A quarter-turn latch holds the battery cover of a small UAV shut. This plate is bonded on the foam cover and carries the latch.

Measured from the latch's axis, on the plate's top face; y aft:

- Seat on the cover: 51 mm wide, from y −15 to 14.3. Below it the cover is open over x ±13, from the front edge to y 13.
- The latch's spindle, of PA12, is 5 mm thick and turns by hand.
- Its tongue is 9 mm wide and 3 mm thick, with its upper face at z −9.6. It points forward when shut and to the left (+x) when open, and must stop at both places.
- An O-ring, 5 mm bore and 1.5 mm cord, sits on the spindle above the tongue and is to be squeezed by about a quarter, for friction.
- Hand torque at the stops: 0.1 N m.
- Outdoor use; 100 a year.

Plate, bearing and stops are one piece, which suits printing in nylon powder, face down. The spindle is PA12 too. Nylon on nylon drags and wears more than unlike plastics do, but will serve for slow quarter turns by hand.

The plate is 49 × 29 × 1.5 mm. An 8.6 mm boss reaches 8.5 mm down and guides the spindle in a 5.5 mm bore. Its end stands 1.1 mm above the tongue, which squeezes the 1.5 mm ring by 27%.

Two ribs, 7.5 × 1.4 mm, hang down to the tongue's lower face, one for each end of the quarter turn. They meet the tongue's flank 9 mm from the axis, so 0.1 N m becomes 11 N, about 9.6 mm below the plate. The ribs stand edgeways to that push: 11 × 9.6 / 13.1 mm³ = 8 MPa. Turned flat, the same rib would see 43 MPa, about what printed PA12 can bear.

The model, in build123d:

```python
"""Hatch."""

from build123d import *

DOWN = (Align.CENTER, Align.CENTER, Align.MAX)
DECK = Pos(0, 44, 50) * Rot(18, 0, 0)
HATCH_WIDE, HATCH_LONG, HATCH_THICK, HATCH_TOP = 49, 29, 1.5, 0.6
LATCH = DECK * Pos(0, 15, HATCH_TOP)
LATCH_SHAFT = 5
LATCH_BOSS = 8.6
LATCH_DEEP = 8.5
RING_GAP = 1.1
TONGUE_WIDE = 9
TONGUE_THICK = 3
STOP, STOP_OUT = (7.5, 1.4), 9  # ribs that stand edgeways to the tongue
PRINT_PLAY = 0.25

off = (TONGUE_WIDE + STOP[0]) / 2
with BuildPart() as hatch:
    with BuildSketch():
        with Locations((0, HATCH_LONG / 2 - (DECK.inverse() * LATCH).position.Y)):
            RectangleRounded(HATCH_WIDE, HATCH_LONG, 2)
    extrude(amount=-HATCH_THICK)
    Cylinder(LATCH_BOSS / 2, LATCH_DEEP, align=DOWN)  # the latch's boss and its two stops
    with BuildSketch():
        with Locations(Pos(-off, -STOP_OUT), Pos(STOP_OUT, off) * Rot(0, 0, 90)):
            Rectangle(*STOP)
    extrude(amount=-LATCH_DEEP - RING_GAP - TONGUE_THICK)
    Cylinder(LATCH_SHAFT / 2 + PRINT_PLAY, LATCH_DEEP, align=DOWN, mode=Mode.SUBTRACT)

result = hatch.part
```
